- Upright that carries a robot arm inside a pedestal cover. Datum: centre of its lower end, z up.
- Stands on a 300 mm square plate with a 160 mm cable hole. A 270 mm round plate lies on top, its underside at z = 641.1.
- The arm's base drive, 182 mm in diameter, hangs through the top plate down to z = 433. A hand must reach the plugs under it from the -y side.
- Two signal leads enter from +x at y = -40, z = 334, through an M16x1.5 cable gland.
- The arm bends the column with up to 802 N m, in any direction. Bending may move the arm's wrist, 1,440 mm out, by 0.2 mm at most.
- The cover leaves 332 mm in y and 168 mm from the axis toward +x.
- 200 a year, indoors.

The drive decides the size. A 182 mm body has to hang inside, so I take 203.2 mm square steel tube with a 6.35 mm wall; its 190.5 mm bore leaves 4 mm all round. Square tube also gives flat faces for the gland and the hand hole.

The hand hole is 190 mm high and 130 wide with 20 mm corners, in the -y wall only, and ends just below the drive. It is the weakest section. There the modulus falls to about 182,000 mm3, so 802 N m gives 4.4 MPa. Strength is no issue, but tilt is worth a check: 802 N m x 641 mm / (210,000 x 22.0 million mm4) = 0.00011 rad, or 0.16 mm at the wrist, even if the hole ran the full height.

The wall is thick enough to tap, so the gland screws straight into it with four threads. The tube is sawn to 641.1 mm.

The hand hole's edges are broken by 0.5 mm all round, on the outside and the inside of the wall. Left as cut, they would be sharp and could cut whoever reaches for the plugs.

The model, in build123d:

```python
"""Column."""

from collections import namedtuple
from functools import cache
from math import hypot, radians, tan
from build123d import *

MOUNT_Z = 812  # mounting face above the floor
PITCH = {2.5: 0.45, 3: 0.5, 4: 0.7, 5: 0.8, 6: 1, 8: 1.25, 10: 1.5, 12: 1.75, 16: 2}
X, Y, Z = Vector(1, 0, 0), Vector(0, 1, 0), Vector(0, 0, 1)
BEAM_H = 127
DECK_T = 3.04
DECK_Z = BEAM_H + DECK_T
COLUMN = 203.2
COLUMN_PLATE_T = 15.88
HEAD_T = 25
HAND_HOLE, HAND_HOLE_Z = (190, 130), 475  # to reach the plugs under the arm's base drive; the second: its middle above the floor
HAND_HOLE_BREAK = 0.5  # of its edges, outside and inside the wall, as a hand meets them
COLUMN_GLAND = Vector(COLUMN / 2, -40, 480)


def eased(points):
    """An outline with its chamfers drawn out: a third number at a corner is the chamfer there."""
    out = []
    for k, p in enumerate(points):
        if len(p) == 2:
            out.append(p)
            continue
        for q in (points[k - 1], points[(k + 1) % len(points)]):
            f = p[2] / hypot(q[0] - p[0], q[1] - p[1])
            out.append((p[0] + (q[0] - p[0]) * f, p[1] + (q[1] - p[1]) * f))
    return out


def half_section(points):
    """A closed (radius, z) outline, to revolve about z."""
    with BuildSketch(Plane.XZ) as s:
        with BuildLine():
            Polyline(*eased(points), close=True)
        make_face()
    return s.sketch


Drilling = namedtuple("Drilling", "at along d depth tap pitch thread sink cbore ream nut", defaults=(0, 0, 0, 0, None, False, 0))
TAP_DRILL = {2.5: 2.05, 3: 2.5, 4: 3.3, 5: 4.2, 6: 5, 8: 6.8, 10: 8.5, 12: 10.2, 16: 14}


def tapped(places, along, m, thread, through=False, pitch=None):
    d, pitch = (m - pitch, pitch) if pitch else (TAP_DRILL[m], PITCH[m])
    thread += 2 * pitch * through
    return [Drilling(Vector(at), along, d, thread + (2 if through else 3) * pitch, m, pitch, thread) for at in places]


def turned(points):
    with BuildPart() as p:
        revolve(half_section(points), Axis.Z)
    return p.part


@cache
def cutter(d, depth, tap, thread, sink, cbore):
    r = d / 2
    mouth = [(tap / 2, -0.5), (tap / 2, thread), (r, thread)] if tap else [(r, -0.5)]
    if sink:
        mouth = [(sink / 2 + 0.5, -0.5), (r, sink / 2 - r)]
    if cbore:
        mouth = [(cbore[0] / 2, -0.5), (cbore[0] / 2, cbore[1]), (r, cbore[1])]
    return turned([(0, -0.5), *mouth, (r, depth), (0, depth + r / tan(radians(59)))])


def cutters(holes):
    return [cutter(h.d, h.depth, h.tap, h.thread, h.sink, h.cbore).moved(Plane(h.at, z_dir=h.along).location * Rot(0, 0, 37)) for h in holes]


Bar = namedtuple("Bar", "kind w h wall length holes windows edge", defaults=((), (), 0))
COLUMN_TUBE = Bar("box", COLUMN, COLUMN, 6.35, MOUNT_Z - DECK_Z - COLUMN_PLATE_T - HEAD_T, tapped([COLUMN_GLAND - Z * (DECK_Z + COLUMN_PLATE_T)], -X, 16, 6.35, through=True, pitch=1.5),
                  [(Vector(0, -COLUMN / 2, HAND_HOLE_Z - DECK_Z - COLUMN_PLATE_T), Y, *HAND_HOLE, 20, 6.85)])
bar = COLUMN_TUBE

with BuildPart() as p:
    with BuildSketch():
        if bar.kind in ("round", "tube"):
            Circle(bar.w / 2)
            if bar.wall:
                Circle(bar.w / 2 - bar.wall, mode=Mode.SUBTRACT)
        elif bar.kind == "box":
            RectangleRounded(bar.w, bar.h, 1.5 * bar.wall)
            RectangleRounded(bar.w - 2 * bar.wall, bar.h - 2 * bar.wall, 0.5 * bar.wall, mode=Mode.SUBTRACT)
        elif bar.kind == "angle":
            Rectangle(bar.w, bar.wall, align=Align.MIN)
            Rectangle(bar.wall, bar.h, align=Align.MIN)
        else:
            Rectangle(bar.w, bar.h)
    extrude(amount=bar.length)
    if bar.edge:
        chamfer(p.faces().filter_by(Plane.XY).edges(), bar.edge)
    for at, way, length, width, r, depth in bar.windows:
        with BuildSketch(Plane(at - way, x_dir=Z, z_dir=way)):
            SlotOverall(length, width) if 2 * r == width else RectangleRounded(length, width, r)
        extrude(amount=depth + 1, mode=Mode.SUBTRACT)
    # The hand hole is the only opening in the walls that face along y.
    chamfer([e for face in p.faces().filter_by(Plane.XZ) for rim in face.inner_wires() for e in rim.edges()], HAND_HOLE_BREAK)
    if bar.holes:
        add(cutters(bar.holes), mode=Mode.SUBTRACT)

result = p.part
```
